At the nose of a small drone, two posts (6,000 a year) hold the frame plates 22 mm apart and also carry the front of a floating camera cradle. M2 screws reach 4 mm into each end through 2 mm plates. A hollow silicone damper is pushed on from the top; its foot, 4.9 mm wide and 1.1 mm thick with a 2.8 mm bore, must stand 11.6 mm above the lower plate and stay there. Above the foot the damper is hollow, 3.8 mm wide for the first 0.55 mm and 4.7 mm wide inside its neck, and must move freely. The cradle's eye round that neck is 5.8 mm wide and must not get past the post in a crash, when the 11 g camera set sees about 80 g. Propeller tips sweep within 4 mm of the post's axis, 5 to 9 mm above the lower plate, and need 1.5 mm of air.

The damper decides this shape. Its foot must not slide either way, so it stands on a flange and closes into a waist. The waist is 3.0 mm across and 1.1 mm long, which stretches the 2.8 mm bore slightly and holds it. The flange is 6.5 mm across, wider than the 5.8 mm eye, so the cradle lands on it in a knock.

The rest is 3.5 mm. That leaves 0.6 mm all round inside the damper's neck, and 2.25 mm to the blade tips. Just above the foot it leaves only 0.15 mm, but there the silicone is held by the waist and hardly moves. The flange reaches further out, but it starts 10.9 mm up, above the blades.

I turn it from 6061-T6 bar in one piece, because a separate collar could shift. Both ends are tapped M2, 5 mm deep. The holes end well before the waist, so the thinnest section is solid. A small lead-in at the top lets the silicone slide on without a tear.

The model, in build123d:

```python
"""Camera post."""

from build123d import *

M2 = 2.0
M2_PITCH = 0.4
M2_CORE = 1.6
PLATE = 2
FOOT_H = 2
POST_D, POST_L, POST_THREAD, POST_LEAD = 3.5, 22, 5, (0.2, 0.5)  # the lead-in at each end: deep, long
Z_LOWER = FOOT_H + PLATE  # top of the lower plate
Z_UNDER = Z_LOWER + POST_L  # underside of the upper plate
PIVOT = (-47.9, 0, 21)
SHELF_T = 1.5
DAMPER_FOOT = (4.9, 1.1)
DAMPER_RISE = 3.9
PIN_HEAD, WAIST_D = (6.5, 0.7), 3  # the flange is wider than the cradle's eye, and stops it in a knock
Z_DAMPER = PIVOT[2] - SHELF_T - DAMPER_RISE
PIN_L = Z_UNDER - Z_DAMPER


def tapped_end(z, way):
    """Half section of a blind M2 hole that opens at z and runs in along way, from the axis out to its mouth."""
    drilled = POST_THREAD + 4 * M2_PITCH
    return [(0, z + way * (drilled + 0.3 * M2_CORE)), (M2_CORE / 2, z + way * drilled), (M2_CORE / 2, z + way * POST_THREAD), (M2 / 2, z + way * POST_THREAD), (M2 / 2, z)]


def turned(section):
    """Revolves a half section of (radius, z) into the part in hand."""
    with BuildSketch(Plane.XZ, mode=Mode.PRIVATE) as half:
        Polygon(*section, align=None)
    return revolve(half.sketch, Axis.Z)


def post_end(z, way):
    """Half section of a post's end at z: the tapped hole, and the lead-in outside."""
    return tapped_end(z, way) + [(POST_D / 2 - POST_LEAD[0], z), (POST_D / 2, z + way * POST_LEAD[1])]


def damper_seat(z):
    """Half section of the flange that a damper stands on at z, and of the waist that holds its foot."""
    flange, waist, top = PIN_HEAD[0] / 2, WAIST_D / 2, z + DAMPER_FOOT[1]
    return [(flange, z - PIN_HEAD[1]), (flange, z), (waist, z), (waist, top), (POST_D / 2, top)]


seat = POST_L - PIN_L
with BuildPart() as post:
    turned(post_end(0, 1) + [(POST_D / 2, seat - PIN_HEAD[1])] + damper_seat(seat) + post_end(POST_L, -1)[::-1])

result = post.part
```
